Design the post on the latch side of the gate in a work platform's front frame.

- Heights are from the top of the sill on which it stands. The sill and the frame's rails are 25 mm square tube with a 2 mm wall.
- Three short rails join it to the corner post, at centre heights of 316.5, 629 and 941.5 mm. The top one ends at this post, and the corner must be closed and smooth to the hand.
- The top rail's hollow runs on into the corner post, which is open at its foot.
- An M8 latch bolt crosses it fore and aft at 724 mm, in a welded sleeve of 14 mm outside diameter.
- Someone pulling on the gate puts 890 N on the post at that bolt, fore or aft.
- Painted, and used in occasional rain.
- 1,000 a year.

The post is the same 25 × 25 × 2 mm tube as its neighbours, in S355, so all faces lie flush for welding and the saw keeps one section.

The foot is cut square to stand on the sill. The top is mitred at 45° to meet the top rail, which closes the corner without a cap. The centre-line length is 941.5 mm. The mitre also lets the hollow breathe through the top rail and corner post, so the post needs no vent hole of its own.

The only hole is 14.25 mm across, at 724 mm, for the bolt's sleeve. It costs the front and rear walls more than half their width. The short rails bend fore and aft too, so they are not firm supports. Taken at worst as a beam held only by the sill and the top rail, the post sees 149 N·m there. On the drilled section, without help from the sleeve, that is about 240 MPa, against a yield of 355 MPa.

The model, in CadQuery:

```python
"""Latch post, lying down: x is the height above the sill."""

import cadquery as cq

CASTOR_H = 100
POCKET_H = 70
TRAY_H = 108
TRAY_Z = CASTOR_H + POCKET_H
TOE_Z = TRAY_Z + TRAY_H
TUBE = 25
WALL, TUBE_R = 2, 3
SLEEVE_D = 14
SLEEVE_PLAY = 0.25
TOP_Z = 1232
RAIL_Z = TOP_Z - TUBE / 2
PIVOT_DROP = 230
PIVOT_Z = TOP_Z - PIVOT_DROP


def tube(length, holes=()):
    """Square tube along x; +y is the inside of its frame, where a mitre leaves it short."""
    bore = (
        cq.Workplane("YZ")
        .rect(TUBE - 2 * WALL, TUBE - 2 * WALL)
        .extrude(length + TUBE)
        .edges("|X")
        .fillet(TUBE_R - WALL)
    )
    mitre = (
        cq.Workplane("XY")
        .polyline([(length + TUBE, -TUBE), (length + TUBE, TUBE), (length - TUBE, TUBE)])
        .close()
        .extrude(TUBE, both=True)
    )
    sleeve_holes = (
        cq.Workplane("XY")
        .pushPoints([(x, 0) for x in holes])
        .circle((SLEEVE_D + SLEEVE_PLAY) / 2)
        .extrude(TUBE, both=True)
    )
    return (
        cq.Workplane("YZ")
        .rect(TUBE, TUBE)
        .extrude(length + TUBE)
        .edges("|X")
        .fillet(TUBE_R)
        .cut(bore)
        .cut(mitre)
        .cut(sleeve_holes)
    )


# the sleeve's hole is drilled after the frame is welded
result = tube(length=RAIL_Z - TOE_Z, holes=[PIVOT_Z - TOE_Z])
```
